Please design the plate that joins a short busway duct to a cable box. The box hangs on it alone until its own hangers are fitted, and bends it with an estimated 175 N m.

The duct's axis is the datum, in mm.

- Duct side: two steel channels end against the plate. Their webs lie between 58 and 60 from the axis, and their rails reach ±81 sideways and ±60 up and down.
- Box side: a flat wall with an opening of 166 x 114. M8 bolts pass at ±100, in rows at 0 and ±68.
- Inside that opening an insulating plate, 164 x 112, seats on this part with M6 screws at ±73, ±25, driven from the box.
- Three insulated bars pass through, between -34 and +14 sideways and ±41 in height.
- A hanger angle's underside is 89 above the axis.

The joint also carries earth faults of 30 kA. Make 1,000 a year.

The flange works in bending between the channels' rails and the bolts outside them. The upper two bolts share 175 / 0.136 = 1.29 kN, about 640 N each, and sit 22 mm from the rail's rounded corner. Over 40 mm of width, a 4 mm plate then sees 640 x 22 / (40 x 4² / 6) = 132 MPa. S235 bears that and welds well to the channels.

A flat laser-cut plate is enough. At 232 x 168 it overlaps the wall's opening by 33 at the sides and 27 above and below, and stays 5 under the hanger angle.

Its throat is 108 x 88. That clears the bars by 3 above and below, leaves the channels' webs standing on solid metal, and gives the insulating plate a seat all round.

Six 9 mm holes take the M8 bolts. Four 8.7 mm holes take M6 clinch nuts, so the insulating plate is screwed on from the box side alone. Paint follows welding, with the earth faces masked.

CAD program (FreeCAD, mm):

```python
"""Neck flange. Is welded to the ends of the stub's sides and bolted to the box, whose overhang bends it with up to 175 N m until the box is hung."""

import FreeCAD as App
import Part
from FreeCAD import Vector

CLEAR_M8 = 9
CLINCH_M6 = 8.7
NECK_X, NECK_PITCH = 100, 68
FLANGE_W, FLANGE_H, FLANGE_T, FLANGE_R = 232, 168, 4, 6
THROAT_W, THROAT_H = 108, 88  # the flange's opening
SPACER_SCREW_X = 73
SPACER_SCREW_Z = 25
SIDES = (-1, 1)


def rounded_plate(width, height):
    """A plate from y = 0 to FLANGE_T, centred on the y axis, with its corners rounded."""
    plate = Part.makeBox(width, FLANGE_T, height, Vector(-width / 2, 0, -height / 2))
    corners = [e for e in plate.Edges if e.BoundBox.YLength > FLANGE_T / 2]
    return plate.makeFillet(FLANGE_R, corners)


def drill(shape, spots, diameter):
    """Holes along y through the flange, at spots given as x and z."""
    holes = [
        Part.makeCylinder(diameter / 2, 3 * FLANGE_T, Vector(x, -FLANGE_T, z), Vector(0, 1, 0))
        for x, z in spots
    ]
    return shape.cut(holes)


NECK_BOLTS = [(s * NECK_X, k * NECK_PITCH) for s in SIDES for k in (-1, 0, 1)]
SPACER_SCREWS = [(sx * SPACER_SCREW_X, sz * SPACER_SCREW_Z) for sx in SIDES for sz in SIDES]

flange = rounded_plate(FLANGE_W, FLANGE_H).cut(rounded_plate(THROAT_W, THROAT_H))
flange = drill(flange, NECK_BOLTS, CLEAR_M8)
flange = drill(flange, SPACER_SCREWS, CLINCH_M6)

result = flange
Part.show(result)
```
